When a mower's cutter is declutched, two V-belts go slack and could fall out of the engine pulley. Something below the slack strand has to hold them up. The same spot must also hold one screw of the belt guard.

All lengths run from the inner face of a 5 mm mild steel stay, square to it:
- the two belts lie between 23 and 59 mm;
- a third belt, always running, begins at 67 mm and must not be touched;
- the tight belts' backs run 31 mm from the axis of that screw, which is M8;
- the screw comes through a 9 mm hole in the stay and reaches 23 mm past the face.

The slack belts press with up to 100 N and rub briefly. Dust and heat from the engine. 400 pieces a year are needed.

One round pin can do both jobs if the guard's screw threads into its foot. I take 14 mm bright S235 bar, face and tap it on the lathe, and weld it to the stay.

At 62 mm it reaches 3 mm past the second belt and stops 5 mm short of the third. Its 7 mm radius leaves 24 mm to the tight belts, so it touches them only when they hang. The free end has a 1 mm chamfer.

The weld would distort a thread at the foot. The first 11 mm are therefore bored out to 9 mm, and the M8 thread runs from there to 26 mm. The screw reaches 23 mm, so 12 mm of it engage, one and a half diameters.

Bending is small: 100 N at 41 mm on the bored section is about 18 MPa.

The model, in CadQuery:

```python
"""Belt keeper. A pin on the guard stay, under the slack strand; the guard's screw goes into its foot, whose thread begins clear of the weld."""

import cadquery as cq

KEEPER_D, KEEPER_L, KEEPER_BORE, KEEPER_TAP = 14, 62, (9, 11), 26  # holds the slack belt in its grooves

keeper = (
    cq.Workplane("XY")
    .circle(KEEPER_D / 2)
    .extrude(KEEPER_L)
    .faces(">Z")
    .edges()
    .chamfer(1)
    .faces("<Z")
    .workplane()
    .hole(KEEPER_BORE[0], KEEPER_BORE[1])
    .faces("<Z")
    .workplane()
    .hole(8, KEEPER_TAP)
    .faces("<Z")
    .workplane()
    .hole(6.8, KEEPER_TAP + 5)
)

result = keeper
```
